- Job: encloses a servo motor's brake, holds the rear bearing and carries the encoder.
- Datum: its rear face, plus toward the shaft end. Angles seen from the shaft end, connectors at 90°.
- Frame at +49: 80 mm square with corner grooves, bore 75 H7 with O-ring, 2 mm dowel at (15.5, −37.8).
- M4 through-screws: 83 mm circle, 31° + 90° steps.
- Bearing 6202 (35 × 11 mm) from +3 to +14, free to slide, 157 N across; a 112 N wave spring needs 1.5 mm behind it. The shaft, 12 mm thick at the rear face, runs out through it to the encoder.
- Brake from +5 to +48.4, 68 mm diameter, 3.9 N m, with a 42 mm recess 9.9 mm deep and M4 threads on a 53 mm circle at 90°, 205°, 335°.
- Encoder base, 63.8 mm: M3, 49 mm circle, 35°, 145°, 270°. Cover: M3, 83 mm circle, 59° + 90° steps.
- Brake connector: seat 39.5 mm above the axis; opening 5 × 7 mm at +39.5, X −5; M2 screws at +38 and +43.2, X −11.7 and 1.7.
- IP65; 30,000 yearly.

Six neighbours meet in this piece, most of them on one axis. A die casting in A380 gives the deep cavity and the cored screw lobes, and turning both ends makes the seats true.

The bearing boss stands inside the cavity, so its outside centres the brake while its bore takes the bearing. That uses the brake's recess and saves 9.4 mm of length. The bore has a groove of 37.5 × 2 mm for an O-ring, which lets the outer ring slide but not creep. A lip at +1.5 backs the wave spring.

At the rear a ring 2.5 mm high, 64 mm inside and 68 mm outside, centres the encoder base within and the cover around it.

The outside leans in by 0.75° and the cavity by 1.3°, which leaves about 4 mm of wall on the flats. A flat is milled for the brake connector, and a rib behind two of its screw holes keeps them blind and tight.

The model, in CadQuery:

```python
"""Rear housing, built from its rear face: Z toward the shaft end, Y toward the connectors.

The Z_ constants and the first figure of BRAKE's "at" count from the motor's mounting face instead, 132.5 mm ahead of the rear face.
"""

from math import cos, radians, sin, tan
import cadquery as cq

SIDE = 80
LAND = 26  # half the flat between two corner grooves
GROOVE_R = 6
EDGE_R = 0.6
Z_SEAM = -83.5
Z_BACK = -132.5
SPIGOT_PLAY = 0.06
PILOT_PLAY = 0.1
LEAD_IN = 0.5
STOCK = 0.5  # left on cast faces that are machined
TAP_DRILL = {2: 1.6, 2.5: 2.05, 3: 2.5, 4: 3.3}
PITCH = {2: 0.4, 2.5: 0.45, 3: 0.5, 4: 0.7}
DRILL_POINT = 140
BORE_D = 75
SPIGOT_L = 3.5
TIE_PCD = 83
TIE_ANGLE = 31
TIE_ANGLES = [TIE_ANGLE + 90 * k for k in range(4)]
LUG_ANGLES = [90 - a for a in TIE_ANGLES]  # the cover screws take the other four lobes
DOWEL_HOLE = 2.1
DOWEL_DEPTH = 5
DOWEL_AT = (15.5, -37.8)
REAR_BEARING = (15, 35, 11, 21.4)  # 6202
Z_REAR_BEARING = -129.5
CREEP_D = 37.5
CREEP_W = 2
Z_CREEP = Z_REAR_BEARING + REAR_BEARING[2] / 2
WAVE_GAP = 1.5
HOUSING_L = Z_SEAM - Z_BACK
HOUSING_DRAFT, CAVITY_DRAFT = 0.75, 1.3
CAVITY_D, FLOOR_T = 72, 5
REAR_BOSS_D, REAR_BOSS_H, REAR_HOLE_D, SEAT_D = 42, 9.4, 24, 68.4
RING_D, RING_BORE, RING_H = 68, 64, 2.5  # centres the cover outside and the encoder inside
LOBE_PIN_D, LOBE_PIN_L, REAR_PIN_D = 6, 34, 5
LUG_PIN_L, LUG_THREAD = 35.5, 7.5
BACKING_W, BACKING_R, BACKING_H, SOCKET_THREAD = 3.2, 34.5, 47, 2.9  # rib that keeps two screw holes of the brake socket blind
FIXING_PCD = 53
FIXING_ANGLES = (90, 205, 335)
BASE_PCD = 49
BASE_ANGLES = (35, 145, 270)
BRAKE = dict(at=(-92, -5, SIDE / 2 - 0.5), base=(-5.5, 5.5, 18.4), screws=(2.7,), across=6.7, window=(-1, 0, 5, 7), sunk=-2.5)


def polar(r, angle):
    return r * cos(radians(angle)), r * sin(radians(angle))


def around(pcd, angles):
    return [polar(pcd / 2, a) for a in angles]


def around_rear(pcd, angles):
    """The same places on the rear face's workplane, where X runs the other way."""
    return around(pcd, [180 - a for a in angles])


def lean(height, draft):
    return height * tan(radians(draft))


def turned(points):
    """A solid of revolution from half a section through the axis, as (radius, z)."""
    return cq.Workplane("XZ").polyline(points).close().revolve(360, (0, 0, 0), (0, 1, 0))


def drilled_depth(size, thread):
    return thread + 1.6 * PITCH[size]


def tapped(size, thread):
    """A blind tapped hole from z = 0 downward, with its drill's run-out and point."""
    r, depth = TAP_DRILL[size] / 2, drilled_depth(size, thread)
    return turned([(0, 0), (size / 2, 0), (size / 2, -thread), (r, -thread), (r, -depth), (0, -depth - r / tan(radians(DRILL_POINT / 2)))])


def drilled(d, depth):
    """A blind hole from z = 0 downward, with its drill's point."""
    return turned([(0, 0), (d / 2, 0), (d / 2, -depth), (0, -depth - d / 2 / tan(radians(DRILL_POINT / 2)))])


front, mouth, floor = HOUSING_L + STOCK, HOUSING_L + SPIGOT_L, FLOOR_T + STOCK
bore, c, top = REAR_BEARING[1] / 2, LEAD_IN, FLOOR_T + REAR_BOSS_H
lip = Z_REAR_BEARING - WAVE_GAP - Z_BACK

# The square with its four corner grooves, which leave room for the mounting screws and their key
section = (
    cq.Sketch()
    .rect(SIDE, SIDE)
    .rarray(2 * LAND + SIDE / 2, 2 * LAND + SIDE / 2, 2, 2)
    .rect(SIDE / 2, SIDE / 2, mode="s")
    .reset()
    .vertices("not(<X or >X or <Y or >Y)")
    .fillet(GROOVE_R)
    .reset()
    .vertices("<X or >X or <Y or >Y")
    .fillet(2 * EDGE_R)
    .reset()
)
body = cq.Workplane("XY", origin=(0, 0, front)).placeSketch(section).extrude(-front, taper=HOUSING_DRAFT)
body = body.cut(cq.Workplane("XY", origin=(0, 0, HOUSING_L)).rect(2 * SIDE, 2 * SIDE).extrude(2 * STOCK))

# spigot in front, ring behind
spigot = (
    cq.Workplane("XY", origin=(0, 0, HOUSING_L))
    .circle((BORE_D - SPIGOT_PLAY) / 2)
    .extrude(SPIGOT_L)
    .faces(">Z").edges().chamfer(LEAD_IN)
)
ring = (
    cq.Workplane("XY")
    .circle(RING_D / 2)
    .circle(RING_BORE / 2)
    .extrude(-RING_H)
    .faces("<Z").edges().chamfer(c)
)
body = body.union(spigot).union(ring)

# room for the brake round the bearing boss
cavity = (
    cq.Workplane("XY", origin=(0, 0, mouth))
    .circle(CAVITY_D / 2)
    .extrude(floor - mouth, taper=CAVITY_DRAFT)
    .faces("<Z").edges().fillet(1)
)
grow = 2 * lean(BACKING_H - FLOOR_T, CAVITY_DRAFT)
backing = (
    cq.Workplane("XY", origin=(BRAKE["at"][1] + BRAKE["across"], (BACKING_R + CAVITY_D / 2 + 1) / 2, FLOOR_T))
    .rect(BACKING_W + grow, CAVITY_D / 2 + 1 - BACKING_R + grow)
    .extrude(BACKING_H - FLOOR_T, taper=CAVITY_DRAFT)
)
floor_plane = cq.Workplane("XY", origin=(0, 0, FLOOR_T))
body = (
    body.cut(cavity)
    .union(backing)
    .cut(floor_plane.circle(SEAT_D / 2).extrude(HOUSING_L - FLOOR_T))
    .union(floor_plane.circle((REAR_BOSS_D - PILOT_PLAY) / 2).extrude(REAR_BOSS_H))
)

# bearing bore with its creep groove
body = body.cut(
    turned([(0, top), (bore + c, top), (bore, top - c), (bore, lip), (REAR_HOLE_D / 2, lip), (REAR_HOLE_D / 2, 0), (0, 0)])
).cut(
    cq.Workplane("XY", origin=(0, 0, Z_CREEP - Z_BACK - CREEP_W / 2)).circle(CREEP_D / 2).extrude(CREEP_W)
)

# all eight lobes are cored from the front; four meet a pin from the rear and pass the tie screws
for angles, length in ((TIE_ANGLES, LOBE_PIN_L), (LUG_ANGLES, LUG_PIN_L)):
    body = body.cut(
        cq.Workplane("XY", origin=(0, 0, front))
        .pushPoints(around(TIE_PCD, angles))
        .circle(LOBE_PIN_D / 2)
        .extrude(-length, taper=CAVITY_DRAFT)
    )
body = body.cut(
    cq.Workplane("XY", origin=(0, 0, -STOCK))
    .pushPoints(around(TIE_PCD, TIE_ANGLES))
    .circle(REAR_PIN_D / 2)
    .extrude(front + STOCK - LOBE_PIN_L, taper=1.2)
)

body = body.cut(drilled(DOWEL_HOLE, DOWEL_DEPTH).translate((*DOWEL_AT, HOUSING_L)))

# screw holes from the rear
rear = cq.Workplane(cq.Plane(origin=(0, 0, 0), xDir=(-1, 0, 0), normal=(0, 0, -1)))
lug_hole = tapped(3, LUG_THREAD).val()
body = (
    body.cut(rear.pushPoints(around_rear(TIE_PCD, LUG_ANGLES)).eachpoint(lambda loc: lug_hole.moved(loc), True))
    .copyWorkplane(rear)
    .pushPoints(around_rear(FIXING_PCD, FIXING_ANGLES))
    .cskHole(4.5, 9.2, 90, FLOOR_T)
    .copyWorkplane(rear)
    .pushPoints(around_rear(BASE_PCD, BASE_ANGLES))
    .hole(3, FLOOR_T)
)

# level seat, window and screw holes of the brake socket: X along the shaft, Z up
station, offset, height = BRAKE["at"]
x, y, along, across = BRAKE["window"]
seat = cq.Workplane(cq.Plane(origin=(offset, height, station - Z_BACK), xDir=(0, 0, 1), normal=(0, 1, 0)))
socket_hole = tapped(2, SOCKET_THREAD).val()
screws = [(s, way * BRAKE["across"]) for s in (*BRAKE["screws"], BRAKE["sunk"]) for way in (-1, 1)]
body = (
    body.cut(
        seat.rect(BRAKE["base"][1] - BRAKE["base"][0] + 1, BRAKE["base"][2] + 1)
        .extrude(1)
        .edges("|Y").fillet(2.1)
    )
    .cut(seat.moveTo(x, y).rect(along, across).extrude(-7).edges("|Y").fillet(2.1))
    .cut(seat.pushPoints(screws).eachpoint(lambda loc: socket_hole.moved(loc), True))
)

result = body
```
